Each side cover of a trolling motor's deck mount has a flat field that needs a raised dark frame to set off the badge area; 6,000 frames are wanted a year, for left and right covers. Measured from a crease along the field's foot, the field is 85 mm high at the rear and falls to 59 mm at the front. A screw recess 18 mm across, its centre 23 mm above the crease, bounds it at the rear, and a sunk louvre panel starts 254 mm in front of that centre. The frame carries no load, but it sees sun, salt spray, hosing and the odd knock from a boot, and it must not catch lines.

Sun and salt decide the material: ASA, coloured right through, so a scratch doesn't show. The frame is a closed five-sided ring that follows the field, 231 mm long and 74 mm high, with 6 mm corner radii that leave nothing sharp for a line.

It stands only 2 mm proud, and its band is 6 mm wide, which leaves a flat back of 5.8 mm for adhesive. Left and right covers are mirror images. The ring is therefore alike on both faces, and one piece turned over serves both sides. That needs one mould for all 6,000. The mould parts at mid-thickness, and the edges lean 0.1 mm toward each face so that the ring releases from both halves.

CAD program (CadQuery, mm):

```python
"""Mount bezel, laid flat: x runs forward and y up the field. The crease lies at y = 15, and the screw recess's centre at (-483, 38)."""

import math
import cadquery as cq

Z = cq.Vector(0, 0, 1)
MOUNT_BEZEL = [(-469, 61, 6), (-451, 16, 6), (-260, 16, 6), (-234, 70, 6), (-437, 90, 6)]
BEZEL_T, BEZEL_RIM = 2, 6


def outline(points, level, inset=0.0):
    """A closed wire at height level through corners (u, v, radius), moved inward by inset."""
    spots = [cq.Vector(u, v, level) for u, v, _ in points]
    bends = []
    for k, here in enumerate(spots):
        a, b = (here - spots[k - 1]).normalized(), (spots[(k + 1) % len(spots)] - here).normalized()
        turn = a.getAngle(b)
        corner = here + Z.cross(a + b) * (inset / (1 + a.dot(b)))
        r = max(points[k][2] - inset, 0.4)
        run = r * math.tan(turn / 2)
        bends.append((corner - a * run, corner + (b - a).normalized() * (r / math.cos(turn / 2) - r), corner + b * run))
    edges = []
    for (start, middle, end), following in zip(bends, bends[1:] + bends[:1]):
        edges.append(cq.Edge.makeThreePointArc(start, middle, end))
        edges.append(cq.Edge.makeLine(end, following[0]))
    return cq.Wire.assembleEdges(edges)


def drafted(points, *levels):
    """An outline lofted through levels (place, inset)."""
    return cq.Workplane(obj=cq.Solid.makeLoft([outline(points, at, inset) for at, inset in levels], True))


frame = drafted(MOUNT_BEZEL, (0, 0.1), (BEZEL_T / 2, 0), (BEZEL_T, 0.1))
opening = drafted(MOUNT_BEZEL, (0, BEZEL_RIM - 0.1), (BEZEL_T / 2, BEZEL_RIM), (BEZEL_T, BEZEL_RIM - 0.1))

result = frame.cut(opening)
```
